A cable loop follows a robot's lift over 170 mm of stroke. At each end it must be gripped so that it neither slips nor chafes.

- Grips together: a flat flexible cable, 20.3 × 0.9 mm, and a soft polyurethane hose, 4 mm outside and 2.5 mm inside, which carries vacuum and must stay open.
- Positions across the part, from its middle: hose at −11 mm, cable at +2.5 mm.
- Seat: a flat metal face with two M3 threads at ±16 mm.
- Environment: ISO class 3 clean room, 18 to 28 °C.
- Loads: the loop's own weight and bending, a few newtons.
- Quantity: 200 a year, two per robot.

The part presses on soft insulation through many strokes, so I choose acetal, which is smooth and will not cut into cable or hose. At 200 a year it is milled from bar, as a block of 38 × 12 × 6 mm.

The grip is set by groove depth and not by how hard someone tightens the screws. The cable's groove is 0.8 mm deep for a 0.9 mm cable. The hose's is 3.8 mm deep for 4 mm, which pinches it by 0.2 mm and leaves its bore open. The block bottoms on the metal face in both cases.

The cable's groove is 20.6 mm wide, so the cable lies flat without being forced. Lands of 1.2 mm or more separate grooves and screw holes, and 2.2 mm of material remains over the hose, or 1.2 mm at the very ends of its groove.

Cable and hose bend over the ends of the grooves' floors on every stroke, and would chafe on a sharp edge there. The floors of both grooves are therefore rounded to a radius of 1 mm at both ends, which still leaves 10 mm of full grip.

The model, in CadQuery:

```python
"""Cable clamp."""

import cadquery as cq

CLEARANCE = {2: 2.4, 3: 3.4, 4: 4.5, 5: 5.5}
GRIP_L, GRIP_H, GRIP_T, GRIP_HOLES = 38, 12, 6, 32
GRIP_HOSE, GRIP_RIBBON = (-11, 4, 3.8), (2.5, 20.6, 0.8)  # grooves: place, wide, deep
FLOOR_R = 1  # rounds the ends of the grooves' floors, where cable and hose bend

result = cq.Workplane("XY").box(GRIP_L, GRIP_H, GRIP_T, centered=(True, True, False))

for x, wide, deep in (GRIP_HOSE, GRIP_RIBBON):
    end, mouth, mid = GRIP_H / 2, deep + FLOOR_R, FLOOR_R * (1 - 0.5**0.5)
    groove = (  # seen from the side; it runs out past both ends of the block
        cq.Workplane("YZ", origin=(x - wide / 2, 0, 0))
        .moveTo(-GRIP_H, 0)
        .lineTo(GRIP_H, 0)
        .lineTo(GRIP_H, mouth)
        .lineTo(end, mouth)
        .threePointArc((end - mid, deep + mid), (end - FLOOR_R, deep))
        .lineTo(FLOOR_R - end, deep)
        .threePointArc((mid - end, deep + mid), (-end, mouth))
        .lineTo(-GRIP_H, mouth)
        .close()
        .extrude(wide)
    )
    result = result.cut(groove)

result = (
    result.faces(">Z")
    .workplane(origin=(0, 0, GRIP_T))
    .pushPoints([(-GRIP_HOLES / 2, 0), (GRIP_HOLES / 2, 0)])
    .hole(CLEARANCE[3])
)
```
